- Closes the underside of a magnetic chip conveyor, where its chain returns, and keeps chips and fingers out.
- Datum: the tail shaft's axis, in the middle of its slots. To tighten the chain, the shaft shifts up to 6 mm either way along the level run. The chain's centre line runs level for 895 mm, then climbs at 63° for 1,370 mm to the head shaft.
- Side plates stand 164 mm apart inside.
- Bar magnets, 140 mm wide, return 65 mm below the centre line and sweep a radius of 68 mm round the tail shaft. They must not drag on this part.
- The floor of the oil sump is 90 mm below the level run.
- A slider plate covers the top, its underside 68 mm above the level run. Past the head shaft it turns down, and its lip ends 117 mm beyond and 117 mm below that shaft.
- Cutting oil and fine steel chips; no load worth counting.
- Needed: 24 a year.

The magnets decide the material. They come back only 2.5 mm from the incline and 5.5 mm from the floor, and would pull on ordinary steel all the way. Stainless 304 is practically non-magnetic, so it doesn't hold the chain back.

It is one strip, 2.5 mm thick and 164 mm wide, to fit between the side plates, where it is welded. Three bends make its four sides:

- **Tail wall:** 141 mm high, up to the slider's underside. Its inner face is 78.5 mm from the tail shaft in the middle of the slots. With the shaft 6 mm out, the magnets reach 74 mm, which leaves 4.5 mm. A wall 6 mm further in would clear them in the middle of the slots, but be struck by 1.5 mm at the outer end. The side plates and the slider must end flush with this wall, but still end 75 mm past the tail shaft, which leaves a slit of 3.5 mm on each side and at the top. Their designers are asked to lengthen them by 6 mm, to 81 mm, before this is made.
- **Level floor:** 1,017 mm long, its underside 73 mm below the centre line, which leaves 17 mm over the sump's floor. Under the tail shaft the magnets' corners swing 3 mm lower than on the straight, and clear the floor by 2.5 mm. At the incline's 70 mm the floor would be 0.5 mm too high there, and they would rub.
- **Incline:** 1,336 mm at 63°, parallel to the chain.
- **Top flap:** 85 mm, from the incline across to the slider, to close the housing under the head as well. It ends 8 mm short of the slider's lip, where it meets the side plates all along. Ending 6 mm lower, its outer 50 mm would hang below the plates' edges, and leave a slit of up to 3.7 mm on each side.

One laser-cut blank leaves no cross seams.

The part in FreeCAD (millimetres):

```python
"""Conveyor belly, in the machine's coordinates: the tail shaft's axis runs along x at y = 330, z = 93, and the chain climbs toward -y."""

import FreeCAD as App
import Part
from FreeCAD import Vector
from math import cos, radians, sin, tan

X, Z = Vector(1, 0, 0), Vector(0, 0, 1)
SHEET, PLATE = 2.5, 3
CONVEYOR_X, CONVEYOR_HALF, CONVEYOR_Z = (330, 500), 70, 93
TAIL_Y = 330
KNEE_Y = -565
INCLINE = 63
INCLINE_LENGTH = 1370


def polar(r, angle):
    return Vector(0, r * cos(radians(angle)), r * sin(radians(angle)))


def size(span):
    return span[1] - span[0]


def within(span, margin):
    return span[0] + margin, span[1] - margin


CLIMB = polar(1, 180 - INCLINE)
TAIL, KNEE = Vector(0, TAIL_Y, CONVEYOR_Z), Vector(0, KNEE_Y, CONVEYOR_Z)
CREST = KNEE + CLIMB * INCLINE_LENGTH
DROP = polar(1, 250)


def outline(points):
    """A closed face through (point, radius), round where the radius isn't 0."""
    ends, edges = [], []
    for k, (p, r) in enumerate(points):
        if not r:
            ends.append((p, p))
            continue
        a = (points[k - 1][0] - p).normalize()
        b = (points[(k + 1) % len(points)][0] - p).normalize()
        half = a.getAngle(b) / 2
        start, end = p + a * (r / tan(half)), p + b * (r / tan(half))
        middle = p + (a + b).normalize() * (r / sin(half) - r)
        edges.append(Part.Arc(start, middle, end).toShape())
        ends.append((start, end))
    for k in range(len(ends)):
        edges.append(Part.makeLine(ends[k - 1][1], ends[k][0]))
    return Part.Face(Part.Wire(Part.sortEdges(edges)[0]))


def band(points, t):
    """The section of a bent strip that lies left of a line of points, with inside radius t."""
    ways = [(b - a).normalize() for a, b in zip(points, points[1:])]
    right, left = [], []
    for k, p in enumerate(points):
        a, b = ways[max(k - 1, 0)], ways[min(k, len(ways) - 1)]
        q = p + X.cross(a + b) * (t / (1 + a.dot(b)))
        if k in (0, len(points) - 1):
            radii = (0, 0)
        elif a.cross(b).x > 0:
            radii = (2 * t, t)
        else:
            radii = (t, 2 * t)
        right.append((p, radii[0]))
        left.append((q, radii[1]))
    return right + left[::-1]


def strip(span, points, t=SHEET):
    face = outline(band(points, t))
    return face.translated(X * span[0]).extrude(X * size(span))


def beside(offset):
    """Tail, knee and crest of the conveyor's centre line, moved toward the chip side."""
    up, out = Z, CLIMB.cross(X)
    return TAIL + up * offset, KNEE + (up + out) * (offset / (1 + up.dot(out))), CREST + out * offset


def over_crest(offset):
    """The lip at which the chip side ends over the crest."""
    return CREST + DROP.cross(X) * offset + DROP * 150


TAIL_END = TAIL_Y + CONVEYOR_HALF + 11  # clears the magnets by 4.5 with the tail shaft 6 out
FLOOR_DROP = 3  # below the incline's depth: the magnets' corners swing low under the tail shaft

tail, heel, under = beside(-CONVEYOR_HALF)
belly = strip(within(CONVEYOR_X, PLATE), [
    over_crest(CONVEYOR_HALF - 4) - DROP * 8,  # the flap meets the side plates' edges all along
    under - CLIMB * 80,
    heel - CLIMB * (FLOOR_DROP / CLIMB.z),
    Vector(0, TAIL_END, tail.z - FLOOR_DROP),
    Vector(0, TAIL_END, TAIL.z + CONVEYOR_HALF - 2),
])

result = belly
Part.show(result)
```
